- Closes the filter basket of a pool robot, and is what the owner lifts the basket by.
- Datum: the basket's centre, and the top of its rim at z = 0 (mm).
- Basket, PP: rim 249 x 130, corners of 13; opening 239 x 120, walls 2 thick that lean in by 1.5° downward.
- In the middle of each long wall, a window 15 wide from z = -20.8 to -12.2 is free for holding the cover.
- The robot's lid, when shut: two ribs end at z = 2.2, at x = ±100, y = -12, and hold the basket down; four screw heads end at z = 2.0, at x = ±78, y = -37 and x = ±72, y = 45; the rest of it stays above z = 5.5.
- Load when lifted: up to 75 N, a basket full of wet sand.
- Opened and shut by hand after every run, without tools, with wet fingers.
- Chlorinated water, sun at the poolside; 20,000 a year.

Little height is free above the rim, so the grip goes downward. Two finger wells, 20 mm deep, leave a bar of about 22 mm between them to hold. They run across the basket, almost from hook to hook, and so double as beams. With 37.5 N at each hook, 60 mm from the middle, their four walls see under 4 MPa.

Wet fingers can't lift a full basket by the bar alone, though. Its sides are smooth and widen downward by 2°, so only friction holds: at a coefficient of 0.3, 75 N takes a pinch of 75 / (2 x (0.3 - 0.035)) = 142 N, and a strong hand gives about 100 N. So the bar has a loop to lift by: polyester webbing, 15 x 1.5 mm, sewn into a ring 240 mm round through two slots of 16 x 2 mm in the bar's plate, 90 mm apart. Pulled up, it stands about 60 mm above the plate, and the fingers hook under it. At each slot the plate takes 37.5 N across the 18 mm between the wells: some 13 MPa in a strip 10 mm wide, where PP yields at about 30. The webbing nearly fills the slots; the 0.5 mm left is no wider than the gaps at the hooks. Before the lid is shut, the slack must be tucked into a well, and the instructions must say so: left on the plate, it folds three deep, ends at z = 6.5 and keeps the lid, at 5.5, from shutting. Tucked in, seam and all, the webbing lies at most double on the plate, where it turns towards the well, and ends at z = 5.0.

A hook on each long side snaps a barb of 1.6 mm into the basket's window. A finger presses it in from outside to let go. The hook is 1.8 mm thick at its root and bends over about 12.5 mm, which strains it by some 2.8 %. PP takes that every day.

The plate is 2 mm thick, so the lid's ribs stand 0.2 mm above it. The lid's screw heads end level with the plate's top, and would touch a plain plate before the ribs do. So the plate has four recesses, 22 mm across and 0.6 mm deep, at x = ±75, y = ±41. They clear the heads by 0.6 mm whichever way round the cover is put on, and leave 1.4 mm of plate. A rim 5 mm deep centres it in the opening and is cut away beside the hooks, so that they can bend.

It is injection moulded without slides: a slot in the plate over each barb lets the mould form the barb's top.

CAD program (FreeCAD, mm):

```python
"""Basket cover. Its two finger wells are beams that run from hook to hook, so that a full basket doesn't bow it.

Here z counts from the pool's floor: the top of the basket's rim, the brief's z = 0, lies at z = 171.5.
"""

import math

import FreeCAD as App
import Part
from FreeCAD import Vector

SIDES = (1, -1)
DRAFT = 0.75
WALL = 2.5
HULL_WALL = 4


def paired(*places):
    """Each place and its twin across the centre line."""
    return [(s * p[0], *p[1:]) for p in places for s in SIDES]


def lean(height, draft=DRAFT):
    return height * math.tan(math.radians(draft))


DECK_Z = 165
DECK_TOP = DECK_Z + HULL_WALL
BASKET_W = 243
BASKET_L = 124
BASKET_WALL = 2
BASKET_DRAFT = 1.5
BASKET_R = 10
BASKET_TOP = DECK_TOP + WALL
HOOK_W, HOOK_Z, BARB, BARB_W, BARB_L = 18, 159, 1.6, 14, 8
GRIP_X, GRIP, GRIP_DEPTH = 22, (26, 104, 8), 20
LOOP_SLOT, LOOP_Y = (16, 2), 45  # for webbing of 15 x 1.5
RECESS_D, RECESS_DEPTH, RECESSES = 22, 0.6, paired((75, -41), (75, 41))


def oblong(z, w, h, r=0):
    """A centred rectangle at height z, its corners rounded by r."""
    corners = ((1, 1), (-1, 1), (-1, -1), (1, -1))
    points = [Vector(x * (w / 2 - r), y * (h / 2 - r), z) for x, y in corners]
    if not r:
        return Part.makePolygon(points + points[:1])
    arcs = [Part.makeCircle(r, c, Vector(0, 0, 1), 90 * i, 90 * i + 90) for i, c in enumerate(points)]
    edges = []
    for arc, following in zip(arcs, arcs[1:] + arcs[:1]):
        edges += [arc, Part.makeLine(arc.Vertexes[-1].Point, following.Vertexes[0].Point)]
    return Part.Wire(edges)


def drawn(outline, start, end, draft=DRAFT):
    """The outline (width, length, corner radius) drawn from height start to end, narrowing by the draft."""
    base = oblong(start, *outline)
    if not draft:
        return Part.Face(base).extrude(Vector(0, 0, end - start))
    d = lean(abs(end - start), draft)
    w, h, *r = outline
    tip = oblong(end, w - 2 * d, h - 2 * d, *[radius - d for radius in r])
    return Part.makeLoft([base, tip], True, True)


def pads(outline, start, end, at=((0, 0),), draft=DRAFT):
    """A drafted extrusion at each place (x, y)."""
    solid = drawn(outline, start, end, draft)
    return [solid.translated(Vector(x, y, 0)) for x, y in at]


def add(part, solids):
    return part.fuse(solids).removeSplitter()


def pocket(part, solids):
    return part.cut(solids).removeSplitter()


def basket_outline(grow):
    return BASKET_W + 2 * grow, BASKET_L + 2 * grow, BASKET_R + grow


HOOK_Y = BASKET_L / 2 - BASKET_WALL - lean(BASKET_TOP - HOOK_Z, BASKET_DRAFT)
GRIPS, BARB_WINDOW = paired((GRIP_X, 0)), (BARB_W + 1.8, BARB + 1.2)

top = BASKET_TOP + BASKET_WALL
p = drawn(basket_outline(3), BASKET_TOP, top, draft=0)
p = add(p, pads(basket_outline(-BASKET_WALL - 0.3), BASKET_TOP, BASKET_TOP - 5, draft=2))
p = pocket(p, pads(basket_outline(-BASKET_WALL - 1.8), BASKET_TOP - 5, BASKET_TOP, draft=1))
p = pocket(p, pads((HOOK_W + 6, BASKET_L), BASKET_TOP - 5, BASKET_TOP, draft=2))
p = add(p, pads(GRIP, BASKET_TOP, BASKET_TOP - GRIP_DEPTH, GRIPS, draft=2))
p = add(p, pads((1.6, BASKET_L - 2 * BASKET_WALL - 2), BASKET_TOP, BASKET_TOP - 10, paired((HOOK_W / 2 + 6, 0)), draft=1))
p = pocket(p, pads((GRIP[0] - 3.8, GRIP[1] - 3.8, GRIP[2] - 2), top, BASKET_TOP - GRIP_DEPTH + BASKET_WALL, GRIPS, draft=2))
p = pocket(p, pads(LOOP_SLOT, BASKET_TOP, top, [(0, s * LOOP_Y) for s in SIDES]))  # they take the loop that the basket is lifted by
p = pocket(p, [Part.makeCylinder(RECESS_D / 2, RECESS_DEPTH, Vector(x, y, top - RECESS_DEPTH)) for x, y in RECESSES])  # they clear the screw heads of the robot's lid, either way round
# Each hook covers its window from inside, and a finger presses its barb in to let go.
hook = ((-2.1, BASKET_TOP), (-0.3, BASKET_TOP), (-0.3, HOOK_Z), (-0.5, HOOK_Z - BARB_L - 2.5), (-1.8, HOOK_Z - BARB_L - 2.5))
barb = ((-1, HOOK_Z), (BARB, HOOK_Z), (BARB - 0.1, HOOK_Z - 3), (-1, HOOK_Z - BARB_L))
for s in SIDES:
    for outline, wide in ((hook, HOOK_W), (barb, BARB_W)):
        points = [Vector(-wide / 2, s * (HOOK_Y + y), z) for y, z in outline]
        p = add(p, [Part.Face(Part.makePolygon(points + points[:1])).extrude(Vector(wide, 0, 0))])
    p = pocket(p, pads(BARB_WINDOW, BASKET_TOP, top, [(0, s * (HOOK_Y - 0.3 + BARB_WINDOW[1] / 2))], draft=0))

result = p
Part.show(result)
```
